- Closes the top and sides of a benchtop instrument's electronics bay.
- Datum: x from the middle, y from the front face, z from the bench, in mm.
- Below it: a housing 372 wide with its top edge at z 102. The cover continues its sides, from y 228 to 390.
- Inside: two chassis panels with side faces at x ±183.5. The rear one's top edge, at z 247, can carry load.
- M4 nuts in those panels at y 282 and 336, z 136, both sides; screw heads must lie flush.
- A hinged hood turns on bushes on the cover's outer sides, held by M4 screws at y 306, z 183. Shut, its underside passes at z 249.4.
- Thrown open, the 1.2 kg hood lands on the top at y 381.
- Indoor use, wiped with solvents; must be earthed.
- 200 a year.

The cover has to match a 372 mm housing, carry flush screws and take a thrown-back hood. I make it as one U of sheet steel, laser-cut, folded twice and powder-coated. At 200 a year that needs no tooling, and the steel earths through its screws if the countersinks stay bare.

The thickness comes from the screw heads. A 7.5 mm M4 head needs a cone 1.75 mm deep, so 2 mm sheet takes it and 1.5 mm would not. That leaves 368 mm inside over panels of 367, half a millimetre a side for the coating and the scatter of the bends.

The top lies at z 249, which leaves 0.4 mm under the shut hood. Its underside is then at 247, right on the rear panel's edge. The open hood lands only 9 mm from the cover's rear edge, so the panel takes the blow and not the free sheet. The lower edges stop at z 102.4, a 0.4 mm gap over the housing, so that the two painted edges don't rub.

The part in build123d (millimetres):

```python
"""Cover."""

from build123d import *

BACK = (0, 1, 0)
SIDES = (-1, 1)
HANGING = (Align.CENTER, Align.CENTER, Align.MAX)
CLEARANCE = {3: 3.4, 4: 4.5}
SUNK_HEAD = 2.24  # ISO 10642 head, in diameters
FLUSH_HEAD = 7.5


def seats(facing, *points):
    """Places of fasteners: z points out of the work."""
    return [Location(Plane(origin=p, z_dir=facing)) for p in points]


WIDTH = 372
DEPTH = 390
DECK_Z = 102
TOP_Z = 249
SHEET, BEND_R, PLAY = 2, 2, 0.2
HALF = WIDTH / 2
COVER_Y = 228
SIDE_SCREW_Y = (49, 103, 282, 336)
COVER_SCREW_Z = 136
PIVOT_Y = 306
PIVOT_Z = 183
COVER_SEATS = [p for y in SIDE_SCREW_Y[2:] for s in SIDES for p in seats((s, 0, 0), (s * HALF, y, COVER_SCREW_Z))]
PIVOT_SEATS = [p for s in SIDES for p in seats((s, 0, 0), (s * HALF, PIVOT_Y, PIVOT_Z))]


def front_at(y):
    """A sketch plane seen from the front; it extrudes toward the front."""
    return Plane.XZ.offset(-y)


def bent(plane, *points, t=SHEET, r=BEND_R):
    """The section of a bent sheet, by its middle line."""
    with BuildSketch(plane) as section:
        with BuildLine():
            FilletPolyline(*points, radius=r + t / 2)
        trace(line_width=t)
    return section.sketch


def drill(at, d, depth, below=0):
    with Locations(*[s * Pos(0, 0, -below) for s in at]):
        Cylinder(d / 2, depth, align=HANGING, mode=Mode.SUBTRACT)


def countersink(at, size, depth, head=None):
    head = head or SUNK_HEAD * size
    drill(at, CLEARANCE[size], depth)
    with Locations(*at):
        Cone(size / 2, head / 2, (head - size) / 2, align=HANGING, mode=Mode.SUBTRACT)


x, z, hem = HALF - SHEET / 2, TOP_Z - SHEET / 2, DECK_Z + 2 * PLAY
with BuildPart() as cover:
    extrude(bent(front_at(COVER_Y), (-x, hem), (-x, z), (x, z), (x, hem)), amount=DEPTH - COVER_Y, dir=BACK)
    countersink(COVER_SEATS, 4, SHEET, FLUSH_HEAD)
    drill(PIVOT_SEATS, CLEARANCE[4], SHEET)

result = cover.part
```
